- Job: housing of a small rotary table.
- Datum: table axis, underside z = 0; worm along x. End covers sit at x = −40 and 39; top z = 32.
- Table bearings: 32 x 7 from z = 25.5 on a 0.15 to 0.35 shim; 21 x 5 from z = 4.
- Wheel: 25.2 across, z = 14 to 18. Its bolt (z = 11.3, reach 13.2) needs an end stop that leaves 270°.
- Worm axis: y = 15, z = 16. Bearing 16 x 5 from x = −26, free to float; 15 mm bearing holder, collar seated at x = 23; M17 x 1 retainer at the far end.
- Motor: 20 square, 53 long, axis y = −35, z = 16, on a sliding plate at x = −24. Belt between x = −38 and −34.
- Machine: M5 from above or M6 from below at x = ±26; 15 mm spigot; 3 mm dowel 28 mm out at 135° from +x (toward −x, +y).
- On top: bearing cover, four M3 on a 37 circle at 40° to x; stop bar, M5 at x = ±30, y = 13.5.
- Load: 78 N sideways at z = 73.
- 1,500 a year.

The motor needs a long rectangular room and everything else needs accurate bores. An extrusion in 6063-T6 gives the first for nothing: the bay, 27.5 x 27 mm, runs the full 79 mm, with walls of 2 to 2.5 mm and screw bosses in two corners. The bores are milled.

Both worm seats are cut in one set-up from the belt end. So the far seat is a plain 15 mm bore, and the holder's collar lands on a ledge cut from the other end. The table's seats are placed from the finished worm bore, because the 15 mm between the axes sets the gear's backlash.

The 16 mm seat runs 0.5 mm past the floating bearing, which leaves it free to move. A lug of 4 mm radius in the gear chamber stops the wheel's bolt and leaves over 300°. It ends at z = 13.5, below the teeth. The M5 screws pass through the 5.2 mm core of the M6 threads, so one pair of holes serves both ways of mounting. The body is anodised.

The model, in FreeCAD:

```python
"""Body."""

import math
import FreeCAD as App
import Part
from FreeCAD import Vector

PITCH = {2: 0.4, 2.5: 0.45, 3: 0.5, 4: 0.7, 5: 0.8, 6: 1, 17: 1}  # ISO metric, coarse but for M17 x 1
TAP_DRILL = {2: 1.6, 2.5: 2.05, 3: 2.5, 4: 3.3, 5: 4.2, 6: 5.2, 17: 16}  # the M6 core also passes an M5 screw
LEAD_IN = 0.3
SEAT_PRESS = 0.02  # N7: taken off the seat that grips the 6801
CORNER_R = 3.3  # inside corners of milled pockets
MAIN_BEARING = (20, 32, 7, 23.8)  # 6804
LOWER_BEARING = (12, 21, 5, 14.9)  # 6801
FLOATING_BEARING = (8, 16, 5, 10.6)  # 688
MAIN_BEARING_Z, LOWER_BEARING_Z = 25.5, 4  # lower faces
FIXED_BEARING_X = 16
SHIM_T = 0.2
MAIN_SEAT_Z = MAIN_BEARING_Z - SHIM_T
LOWER_BEARING_TOP = LOWER_BEARING_Z + LOWER_BEARING[2]
BODY_NEAR, BODY_FAR = -40, 39
BODY_FRONT, BODY_BACK = -51, 25
BODY_H, BODY_R = 32, 3
LAND_W, LAND_H = 34, 0.3  # raised mounting land on top
GROOVE_W, GROOVE_SPAN = 1, 18
SHELL_H = BODY_H - LAND_H
WORM_Y, WORM_Z = 15, 16
MOUNT_SPAN, MOUNT_CBORE_D, MOUNT_CBORE_DEEP = 52, 9, 5.5  # for ISO 4762 M5 from above
MOUNT_THREAD, MOUNT_THREAD_DEEP = 6, 13.5  # for M6 from below, 12 deep
BASE_PILOT_D, BASE_PILOT_DEEP, BASE_HOLE_D = 15, 2, 9  # pilot H8; its floor covers the lower bearing
SLOT_W, SLOT_L, SLOT_DEEP = 3, 5, 4  # H8, for a 3 mm ISO 2338 dowel
BODY_SLOT_R, BODY_SLOT_ANGLE = 28, 135
BAY_FRONT, BAY_BACK, BAY_H, BAY_R = -49, -21.5, 27, 1.5  # motor bay
BOSS_R = 2.8  # screw bosses in the bay's corners
CHAMBER_D = 29  # gear chamber
LUG_R, LUG_AT, LUG_ANGLE, LUG_TOP = 4, 15.2, 225, 13.5  # origin lug, below the wheel's rim
LOWER_RELIEF_D, LOWER_RELIEF_DEEP = 18.5, 0.5
WORM_BORE_D, FLOATING_SEAT_END = 15, -20.5
BELT_WAY_R, BELT_WAY_H, BELT_WAY_X = 8.8, 21, -33.1
MOTOR_FACE_X = -24
MOTOR_SEAT_BACK, MOTOR_SEAT_H = -12.5, BAY_H
RETAINER_THREAD, RETAINER_THREAD_DEEP = 17, 5.6
PLATE_SCREW = 2.5
PLATE_SCREW_DEEP = 7
NEAR_SCREWS = [(BODY_FRONT + BODY_R, BODY_R), (BODY_BACK - BODY_R, SHELL_H - BODY_R)]
FAR_SCREWS = [(BODY_FRONT + BODY_R, SHELL_H - BODY_R), (BODY_BACK - BODY_R, BODY_R)]
COVER_SCREW = 3
COVER_CIRCLE = 37
COVER_ANGLE = 40
COVER_ANGLES = (COVER_ANGLE, 180 - COVER_ANGLE, 180 + COVER_ANGLE, -COVER_ANGLE)  # all four heads stand over the land
COVER_SCREW_DEEP = 5.6
HOLDER_SCREW = 5
HOLDER_SCREW_SPAN = 60
HOLDER_SCREW_Y = 13.5
CUP_PILOT_L = 10
CUP_FLOOR = 3
CUP_SHOULDER_X = FIXED_BEARING_X - CUP_FLOOR + CUP_PILOT_L
FOOT_SCREW = 3
FOOT_SCREW_Y = -18.8
FOOT_SCREW_SPAN = 19
FOOT_SCREW_DEEP = 6.5
X, Y, Z = Vector(1, 0, 0), Vector(0, 1, 0), Vector(0, 0, 1)


def polar(radius, angle):
    return radius * math.cos(math.radians(angle)), radius * math.sin(math.radians(angle))


def bore(at, direction, d, depth, lead_in=0):
    """A flat-bottomed hole from a point into the part."""
    tools = [Part.makeCylinder(d / 2, depth, at, direction)]
    if lead_in:
        tools.append(Part.makeCone(d / 2 + lead_in, d / 2, lead_in, at, direction))
    return tools


def drilled_depth(thread, depth):
    return depth + 2 * PITCH[thread]


def tapped(at, direction, thread, depth, lead_in=0):
    """A blind tapped hole from a point into the part, with its deeper core hole."""
    return (bore(at, direction, thread, depth, lead_in)
            + bore(at, direction, TAP_DRILL[thread], drilled_depth(thread, depth)))


def far_face(x):
    """Places a drawing in (y, z) at x."""
    return App.Placement(Vector(x, 0, 0), App.Rotation(Vector(1, 1, 1), 120))


def arc(centre, radius, start, end):
    """Three points of the shorter arc between two directions from its centre."""
    start, end = Vector(start).normalize(), Vector(end).normalize()
    middle = (start + end).normalize()
    return [centre + direction * radius for direction in (start, middle, end)]


def outline(arcs):
    """A closed wire of arcs, with straight lines across the gaps."""
    edges = []
    for (start, middle, end), following in zip(arcs, arcs[1:] + arcs[:1]):
        edges.append(Part.Arc(start, middle, end).toShape())
        if end.distanceToPoint(following[0]) > 1e-6:
            edges.append(Part.LineSegment(end, following[0]).toShape())
    return Part.Wire(edges)


def span(x0, x1, y0, y1, radius):
    """A rounded rectangle between its sides."""
    return outline([
        arc(Vector(x1 - radius, y0 + radius, 0), radius, -Y, X),
        arc(Vector(x1 - radius, y1 - radius, 0), radius, X, Y),
        arc(Vector(x0 + radius, y1 - radius, 0), radius, Y, -X),
        arc(Vector(x0 + radius, y0 + radius, 0), radius, -X, -Y),
    ])


def dowel_slot(radius, angle, z):
    half, r = (SLOT_L - SLOT_W) / 2, SLOT_W / 2
    slot = outline([
        [Vector(half, -r, 0), Vector(half + r, 0, 0), Vector(half, r, 0)],
        [Vector(-half, r, 0), Vector(-half - r, 0, 0), Vector(-half, -r, 0)],
    ])
    slot.Placement = App.Placement(Vector(*polar(radius, angle), z), App.Rotation(Z, angle))
    return slot


def shell_outline():
    """The outline that body and side plates share, in (y, z)."""
    return span(BODY_FRONT, BODY_BACK, 0, SHELL_H, BODY_R)


def motor_bay():
    low, high = WORM_Z - BAY_H / 2 + BAY_R, WORM_Z + BAY_H / 2 - BAY_R
    front, back = BAY_FRONT + BAY_R, BAY_BACK - BAY_R
    lower, upper = Vector(*NEAR_SCREWS[0], 0), Vector(*FAR_SCREWS[0], 0)
    reach = BOSS_R + BAY_R
    # centres of the fillets beside the bosses
    a = Vector(upper.x + math.sqrt(reach**2 - (high - upper.y)**2), high, 0)
    b = Vector(front, upper.y - math.sqrt(reach**2 - (front - upper.x)**2), 0)
    c = Vector(front, lower.y + math.sqrt(reach**2 - (front - lower.x)**2), 0)
    d = Vector(lower.x + math.sqrt(reach**2 - (low - lower.y)**2), low, 0)
    return outline([
        arc(Vector(back, low, 0), BAY_R, -Y, X),
        arc(Vector(back, high, 0), BAY_R, X, Y),
        arc(a, BAY_R, Y, upper - a),
        arc(upper, BOSS_R, a - upper, b - upper),
        arc(b, BAY_R, upper - b, -X),
        arc(c, BAY_R, -X, lower - c),
        arc(lower, BOSS_R, c - lower, d - lower),
        arc(d, BAY_R, lower - d, -Y),
    ])


def gear_chamber():
    """The room round the wheel's foot, with the lug that stops the wheel's bolt."""
    lug = Vector(*polar(LUG_AT, LUG_ANGLE), 0)
    reach = CHAMBER_D / 2 - CORNER_R
    turn = math.degrees(math.acos((reach**2 + LUG_AT**2 - (LUG_R + CORNER_R)**2) / (2 * reach * LUG_AT)))
    # centres of the fillets beside the lug
    a = Vector(*polar(reach, LUG_ANGLE - turn), 0)
    b = Vector(*polar(reach, LUG_ANGLE + turn), 0)
    centre = Vector(0, 0, 0)
    return outline([
        arc(centre, CHAMBER_D / 2, b, -lug),
        arc(centre, CHAMBER_D / 2, -lug, a),
        arc(a, CORNER_R, a, lug - a),
        arc(lug, LUG_R, a - lug, b - lug),
        arc(b, CORNER_R, lug - b, b),
    ])


def belt_way(x, wider=0):
    radius, half = BELT_WAY_R + wider, BELT_WAY_H / 2 + wider
    way = span(BAY_BACK - radius, WORM_Y + radius, WORM_Z - half, WORM_Z + half, radius)
    way.Placement = far_face(x)
    return way


def motor_seat(x, wider=0):
    half = MOTOR_SEAT_H / 2 + wider
    seat = span(BAY_BACK - 2 * CORNER_R - wider, MOTOR_SEAT_BACK + wider, WORM_Z - half, WORM_Z + half, CORNER_R + wider)
    seat.Placement = far_face(x)
    return seat


MOUNT_HOLES = [(side * MOUNT_SPAN / 2, 0) for side in (-1, 1)]
HOLDER_HOLES = [(side * HOLDER_SCREW_SPAN / 2, HOLDER_SCREW_Y) for side in (-1, 1)]
COVER_HOLES = [polar(COVER_CIRCLE / 2, angle) for angle in COVER_ANGLES]
FOOT_HOLES = [(FOOT_SCREW_Y, WORM_Z + side * FOOT_SCREW_SPAN / 2) for side in (-1, 1)]

length = BODY_FAR - BODY_NEAR
shell, bay = shell_outline(), motor_bay()
shell.Placement = bay.Placement = far_face(BODY_NEAR)
land = Part.makeBox(length, LAND_W, LAND_H, Vector(BODY_NEAR, -LAND_W / 2, SHELL_H))
for y in (-GROOVE_SPAN / 2, GROOVE_SPAN / 2):
    land = land.cut(Part.makeBox(length, GROOVE_W, LAND_H, Vector(BODY_NEAR, y - GROOVE_W / 2, SHELL_H)))
body = Part.Face(shell).extrude(X * length).fuse(land).removeSplitter()
tools = [Part.Face(bay).extrude(X * length)]

# table axis: main bearing seat, gear chamber, lower bearing seat, pilot in the base
top = Vector(0, 0, BODY_H)
tools += bore(top, -Z, MAIN_BEARING[1], BODY_H - MAIN_SEAT_Z, LEAD_IN)
tools += bore(top, -Z, CHAMBER_D, BODY_H - LUG_TOP)
chamber = gear_chamber()
chamber.Placement = App.Placement(Vector(0, 0, LOWER_BEARING_TOP), App.Rotation())
tools.append(Part.Face(chamber).extrude(Z * (LUG_TOP - LOWER_BEARING_TOP)))
lower_seat = Vector(0, 0, LOWER_BEARING_TOP)
tools += bore(lower_seat, -Z, LOWER_BEARING[1] - SEAT_PRESS, LOWER_BEARING[2], LEAD_IN)
tools += bore(lower_seat, -Z, LOWER_RELIEF_D, LOWER_BEARING[2] + LOWER_RELIEF_DEEP)
tools += bore(Vector(0, 0, 0), Z, BASE_PILOT_D, BASE_PILOT_DEEP, LEAD_IN)
tools += bore(Vector(0, 0, 0), Z, BASE_HOLE_D, LOWER_BEARING_Z)
for x, y in MOUNT_HOLES:
    tools += bore(Vector(x, y, 0), Z, MOUNT_THREAD, MOUNT_THREAD_DEEP)

# mounting holes, dowel slots, threads for the cover and the stopper holder
for x, y in MOUNT_HOLES:
    tools += bore(Vector(x, y, BODY_H), -Z, TAP_DRILL[MOUNT_THREAD], BODY_H)
    tools += bore(Vector(x, y, BODY_H), -Z, MOUNT_CBORE_D, MOUNT_CBORE_DEEP)
for x, y in COVER_HOLES:
    tools += tapped(Vector(x, y, BODY_H), -Z, COVER_SCREW, COVER_SCREW_DEEP)
for x, y in HOLDER_HOLES:
    tools += bore(Vector(x, y, BODY_H), -Z, HOLDER_SCREW, BODY_H - WORM_Z)
for z in (0, SHELL_H - SLOT_DEEP):
    tools.append(Part.Face(dowel_slot(BODY_SLOT_R, BODY_SLOT_ANGLE, z)).extrude(Z * SLOT_DEEP))

# near end: belt way, motor seat, worm bore
for pocket, floor in ((belt_way, BELT_WAY_X), (motor_seat, MOTOR_FACE_X)):
    tools.append(Part.Face(pocket(BODY_NEAR)).extrude(X * (floor - BODY_NEAR)))
    tools.append(Part.makeLoft([pocket(BODY_NEAR, LEAD_IN), pocket(BODY_NEAR + LEAD_IN)], True))
for y, z in FOOT_HOLES:
    tools += tapped(Vector(MOTOR_FACE_X, y, z), X, FOOT_SCREW, FOOT_SCREW_DEEP)
worm_near = Vector(BELT_WAY_X, WORM_Y, WORM_Z)
tools += bore(worm_near, X, FLOATING_BEARING[1], FLOATING_SEAT_END - BELT_WAY_X, LEAD_IN)
tools += bore(worm_near, X, WORM_BORE_D, BODY_FAR - BELT_WAY_X)

# far end: shoulder for the bearing holder, thread for the retainer
worm_far = Vector(BODY_FAR, WORM_Y, WORM_Z)
tools += bore(worm_far, -X, TAP_DRILL[RETAINER_THREAD], BODY_FAR - CUP_SHOULDER_X)
tools += bore(worm_far, -X, RETAINER_THREAD, RETAINER_THREAD_DEEP)
for y, z in NEAR_SCREWS:
    tools += tapped(Vector(BODY_NEAR, y, z), X, PLATE_SCREW, PLATE_SCREW_DEEP)
for y, z in FAR_SCREWS:
    tools += tapped(Vector(BODY_FAR, y, z), -X, PLATE_SCREW, PLATE_SCREW_DEEP)

for tool in tools:
    body = body.cut(tool)

result = body.removeSplitter()
Part.show(result)
```
